- Job: keeps spatter and falling grit off a spool of welding wire that rides on a robot's shoulder.
- Datum: the spool's axis, level, and the front face of a flat guard plate behind the spool.
- Spool: 300 mm across. It fills the space from 12 to 115 mm in front of the guard and turns as wire is drawn.
- Guard plate: 2 mm steel sheet. Its upper edge is an arc of 166 mm radius, from 40° to 130° (0° is level, toward the robot's front). The hood is joined to it there for good.
- Wire's way out: up into a liner coupling, 16 mm across, 149 mm from the axis toward the robot's rear and 63.5 mm in front of the guard. It stands on a 3 mm steel tab that is welded to the guard; the tab is 36 mm wide, reaches 81.5 mm from the guard, and its top lies 88 mm above the axis.
- Spools are changed from the front, by hand, without taking the hood off.
- No load but its own weight and the robot's jolts.
- Number: 100 a year.

Grit falls from above, so the hood has to roof the spool's whole 300 mm. It is a strip rolled to the guard's own arc, 166 mm outside radius, but over 120°, from 25° to 145°. Its edge follows the guard's edge up to 130°; from there back the guard runs on outside the arc, and the hood is welded to its face.

With 2 mm sheet the inside radius is 164 mm, which leaves 14 mm around the spool: room for one that is slid on slightly askew. The strip is 115 mm wide, so it ends level with the spool's front face. It covers the full width of the wire and still lets the spool come straight out.

The blank is a plain rectangle of about 346 × 115 mm, laser-cut from DC01 and rolled. At 0.62 kg, the curve and the weld along one edge keep it stiff enough without a lip or a stay.

A hood over the guard's 40° to 130° alone would be too short. Seen from above, it would reach 127 mm from the axis toward the robot's front and 107 mm toward its rear, but the spool reaches 150 mm both ways: grit would fall on 23 mm of it at one end and on up to 43 mm at the other. From 25° to 145°, the hood covers 150 mm toward the front and 136 mm toward the rear, where it stops 5 mm short of the coupling.

Two changes are asked of the neighbours' designers. The guard's arc has to run on from 40° down to 25°, or the last 43 mm of the hood's edge has nothing to be welded to. The liner's tab has to reach 115 mm from the guard instead of 81.5 mm: it then roofs the last 14 mm of the spool at the rear over the full width, and still clears the spool by 6 mm. With the shorter tab, grit falls there on the front 33.5 mm of the spool's width.

The model, in OpenSCAD:

```openscad
// Spool hood. The z axis is the spool's: z = 0 is the free front edge, and the edge at z = 115 is welded to the guard. The arc starts on +x, which is 25 degrees as the brief counts them.

$fn = 360;

spool_w = 103;  // 15 kg spool, EN ISO 544 S 300: 100 to 103 wide
spool_hood = 166;
spool_arc = [25, 145];

guard_t = 2;
hood_w = spool_w + 12;

module hood() {
    rotate_extrude(angle = spool_arc[1] - spool_arc[0])
        translate([spool_hood - guard_t, 0])
            square([guard_t, hood_w]);
}

hood();
```
